- Fixes a sheet support arm to the rear of a folding machine's bed, so that the arm can be taken off for transport.
- Datum: the sheet's underside at the bed's upright rear face; heights are downward.
- The bed offers two M8 threads, 52 mm apart, 29.5 mm down. Its rear face is flat from 18 to 82 mm down.
- The arm is a 25 mm square steel tube, 600 mm long, centred between the threads at the same height. It becomes one piece with the flange.
- Bolt heads with 16 mm washers must go in beside the arm.
- Worst load: the whole sheet, 250 N, set down on the tip of one arm.
- Nothing may stand above the datum, where sheets slide.
- The machine has three arms, so 900 a year, for damp containers.

A sheet set down on the arm's tip tries to tear the flange off the bed: 250 N × 608 mm = 152 N m. The plate pivots on its lower edge and the two bolts hold it, so the distance from bolts to lower edge matters. In a plate 40 mm high I put the holes 5 mm above the middle. That gives a lever of 25 mm, and each bolt pulls with 152 / 0.025 / 2 = 3.0 kN.

This pull bends the plate between bolt and arm, over 13.5 mm: 41 N m on a section of 40 × 8 mm, or 96 MPa. S355 at 8 mm carries it with little flexing, which would show as droop at the tip.

The width is 76 mm. The holes are 9 mm for M8, and their washers stay 5.5 mm from the arm, which leaves room for its weld. The top edge lies 14.5 mm below the sheet.

A flat plate with two round holes is cut complete by laser, with no tool to pay for.

The part in FreeCAD (millimetres):

```python
"""Arm flange. The origin is the middle of the face that lies on the bed, 34.5 below the sheet's underside; y points down and z to the rear.
REAR_ARM_H and FLANGE_H are the heights of the arm's and the plate's middle, upward from a line 1.5 above the sheet's underside."""

import FreeCAD as App
import Part
from FreeCAD import Vector

SIDES = (-1, 1)
CORNER_R = 2  # of pieces cut from plate
CLEARANCE = {4: 4.5, 5: 5.5, 6: 6.6, 8: 9, 10: 11, 16: 17, 18: 19}
BOLT_THREAD = 8
REAR_ARM_H = -31
FLANGE_W, FLANGE_HEIGHT, FLANGE_T, FLANGE_H, FLANGE_PITCH = 76, 40, 8, -36, 52

flange = Part.makeBox(FLANGE_W, FLANGE_HEIGHT, FLANGE_T, Vector(-FLANGE_W / 2, -FLANGE_HEIGHT / 2, 0))
corners = [e for e in flange.Edges if abs(e.CenterOfMass.z - FLANGE_T / 2) < 0.001]
flange = flange.makeFillet(CORNER_R, corners)

holes = [
    Part.makeCylinder(
        CLEARANCE[BOLT_THREAD] / 2,
        FLANGE_T + 2,
        Vector(side * FLANGE_PITCH / 2, FLANGE_H - REAR_ARM_H, -1),
    )
    for side in SIDES
]
flange = flange.cut(holes)

result = flange
Part.show(result)
```
